Dust and grass must not reach an open, greased ball bearing where a servo's output shaft leaves its nylon cover. The shaft is ground to 5.995 mm and swings through ±95° at up to 143 rpm; the hole round it is 8.8 mm wide and 1.3 mm deep, from the bearing's upper face to the outside. The seal must stay in that hole without help and cost the drive little torque, from -10 to 45 °C, in 20,000 servos a year.

The seal has to grip outside and barely touch inside. One moulded ring of nitrile rubber does both, and NBR stands the bearing's grease.

Its outer band is 9.0 mm across, 0.2 mm larger than the hole, and holds by that squeeze alone. Small chamfers at top and bottom let it enter. It is 1.3 mm high and fills the hole flush.

From the band a lip runs inwards to a 5.8 mm bore, about 0.1 mm tight all round on the shaft. The underside is hollowed as a cone, so the lip thins to 0.5 mm at the shaft. It can bend there, where a full-height ring would be squeezed solid and drag. The lip is at the outer end, so dirt is stopped at the surface, and the hollow keeps the rubber off the bearing's inner ring.

The model, in build123d:

```python
"""Dust ring. A band that grips in the cover, and a lip that closes round the shaft."""

from build123d import *

OPENING_D = 8.8
EDGE_BREAK = 0.1
DUST_RING_BORE = 5.8  # bears on the journal
DUST_RING_T, DUST_RING_WALL, DUST_LIP_T, DUST_RING_SQUEEZE = 1.3, 0.6, 0.5, 0.2

band, lip, edge = (OPENING_D + DUST_RING_SQUEEZE) / 2, DUST_RING_BORE / 2, 2 * EDGE_BREAK
with BuildPart() as ring:
    with BuildSketch(Plane.XZ):
        Polygon((band - DUST_RING_WALL, 0), (band - edge, 0), (band, edge), (band, DUST_RING_T - edge), (band - edge, DUST_RING_T), (lip, DUST_RING_T),
                (lip, DUST_RING_T - DUST_LIP_T), align=None)
    revolve(axis=Axis.Z)

result = ring.part
```
